There is an opening in the front of a robot's elbow through which a motor and its gears are withdrawn. It needs a lid that keeps out fine metal dust and comes off with one hand tool.

All sizes are on the machined seat, from its datum point. The opening runs from x −46.5 to 61.5 and from y −52.3 to 44.7 mm. Four M4 threads, 8 mm deep, are at x −55 and 45, y ±57. The seat is a shallow recess from x −63.5 to 86.5 and y −62.5 to 62.5, with 8.5 mm corners. Its high-x end is open: there the elbow's rounded edge ends the metal at about x 67.5 in the middle and 66 near the corners. A self-adhesive rubber gasket, 1 mm thick, goes under the lid and should be squeezed to about 0.85.

There is no load but the gasket's and the odd knock. The elbow is painted. 100 a year.

Four screws stand 100 and 114 mm apart, and between them the lid alone has to press the gasket down. Bending stiffness therefore sets the thickness. I use 6 mm: a 3 mm sheet would bow eight times as much and could let dust in at mid-span.

In outline it is a plain rectangle, 130 × 124 mm with 8 mm corners, from x −63 to 67. That fits the recess with half a millimetre at three sides and covers the opening with at least 5.5 mm to spare. At the open end the gasket bears on a little less, about 4.8 mm at the narrowest, because the elbow's edge is rounded there. The holes are 4.5 mm, 5 mm from the long edges.

Laser-cut 5052 sheet is enough, with the four holes drilled. It is tumbled to take off the sharp edges, then painted like the elbow. No bevels, ribs or recesses: button-head screws may stand on top here.

The part in CadQuery (millimetres):

```python
"""Elbow lid."""

import cadquery as cq

CLEAR = {3: 3.4, 4: 4.5, 5: 5.5, 6: 6.6, 8: 9, 10: 11, 12: 13.5, 16: 18}

THICK_LID = 6
FRONT_LID = cq.Workplane("XY", origin=(2, 0, 0)).rect(130, 124).extrude(THICK_LID).edges("|Z").fillet(8)

result = (
    FRONT_LID.faces(">Z")
    .workplane(origin=(-5, 0, THICK_LID))
    .rect(100, 114, forConstruction=True)
    .vertices()
    .hole(CLEAR[4])
)
```
